This is the skin of the low nose at the rear of a robot's hull. It houses the main switch and breakers. Datum: the axis of the rear track wheels, at the robot's centre line, with the track slack (tightening it moves the wheels 26 mm out); "in" means toward the hull.

- The hull's flat end is 59 mm in.
- A cheek plate closes each side at 150.5 mm from the centre line. Its edge is a half circle of R47 about the axis, running on straight to the hull, top and bottom. Below, an ear 40 mm wide stands out past this edge and carries the wheel's crank.
- The breaker panel drops in from above, its middle 29 mm in. Its body is 28 × 190 and 50 deep, its flange 44 × 220, with M4 screws on 32 × 208.
- Two ribs, 25 to 34.5 mm either side of the centre line, are fixed to the outside below the axis. Each brings up to 820 N fore and aft.
- One 4 mm cable enters on the centre line, 26° below horizontal.

It meets rain and thrown mud. Fifty a year.

One sheet wraps the whole nose: 3.04 mm 5052-H32, cut flat by laser and rolled round to R47 outside. The flat is 2 × 59 + π × 45.5 = 261 mm long, with no seam of its own. Its edges are welded to the cheeks and the hull, and the ribs to its outside.

The breaker panel needs a flat seat. The top is straight from the hull to the axis, 59 mm, and the panel's 44 mm flange fits on it from 7 to 51 mm in. The opening is 29 × 191, half a millimetre clear of the body on each side.

A thread in 3 mm sheet would hold an M4 screw by only four turns. The four holes are therefore 5.4 mm, for clinch nuts pressed in from inside.

The cable gets an 8 mm hole for a rubber grommet. At 26° below horizontal it faces down and outward, so water runs off it and not in.

The model, in build123d:

```python
"""Idler nose. The origin is the datum: x points away from the hull, y up, and z along the wheels' axis."""

import math
from build123d import *

SIDES = (-1, 1)
END_X = 409
LENGTH, CORNER = 700, 100
WIDTH = 520
END_FLAT = WIDTH / 2 - CORNER
HULL_T = 3.04
CHEEK_T = 9.53
NOSE_R = 47
NOSE_IN = END_FLAT - CHEEK_T
GUARD_LEAD_ANGLE = -26
BREAKERS = (28, 190, 50)
BREAKER_X = 29
BREAKER_PITCH = (32, 208)
BREAKER_SCREWS = [(BREAKER_X + a * BREAKER_PITCH[0] / 2, b * BREAKER_PITCH[1] / 2) for a in SIDES for b in SIDES]
CLINCH_NUT = 5.4
GROMMET_HOLE = 8
LOW = (Align.CENTER, Align.CENTER, Align.MIN)
CUT = Mode.SUBTRACT
Y = Vector(0, 1, 0)


def polar(radius, angle, about=(0, 0)):
    return (about[0] + radius * math.cos(math.radians(angle)), about[1] + radius * math.sin(math.radians(angle)))


def block(xs, ys, zs, mode=Mode.ADD):
    with Locations(tuple(sum(span) / 2 for span in (xs, ys, zs))):
        Box(*[abs(b - a) for a, b in (xs, ys, zs)], mode=mode)


def round_boss(d, start, along, length, mode=Mode.ADD):
    with Locations(Plane(start, z_dir=along)):
        Cylinder(d / 2, length, align=LOW, mode=mode)


def hole(d, start, along, depth):
    round_boss(d, start, along, depth, CUT)


def around(middle, size):
    return (middle - size / 2, middle + size / 2)


def nose_sketch(inset=0):
    """About the end axle; the hull lies toward -x."""
    with BuildSketch() as sketch:
        Circle(NOSE_R - inset)
        Rectangle(END_X - LENGTH / 2, 2 * (NOSE_R - inset), align=(Align.MAX, Align.CENTER))
    return sketch.sketch


GUARD_LEAD_WAY = Vector(*polar(1, GUARD_LEAD_ANGLE))


def nose_skin():
    with BuildPart() as nose:
        extrude(nose_sketch(), NOSE_IN, both=True)
        extrude(nose_sketch(HULL_T), NOSE_IN, both=True, mode=CUT)
        hole(GROMMET_HOLE, (0, 0, 0), GUARD_LEAD_WAY, NOSE_R + 1)
    return nose.part


with BuildPart() as nose:
    add(nose_skin())
    block(around(-BREAKER_X, BREAKERS[0] + 1), (0, NOSE_R), around(0, BREAKERS[1] + 1), CUT)
    for x, z in BREAKER_SCREWS:
        hole(CLINCH_NUT, (-x, NOSE_R, z), -Y, HULL_T)

result = nose.part
```
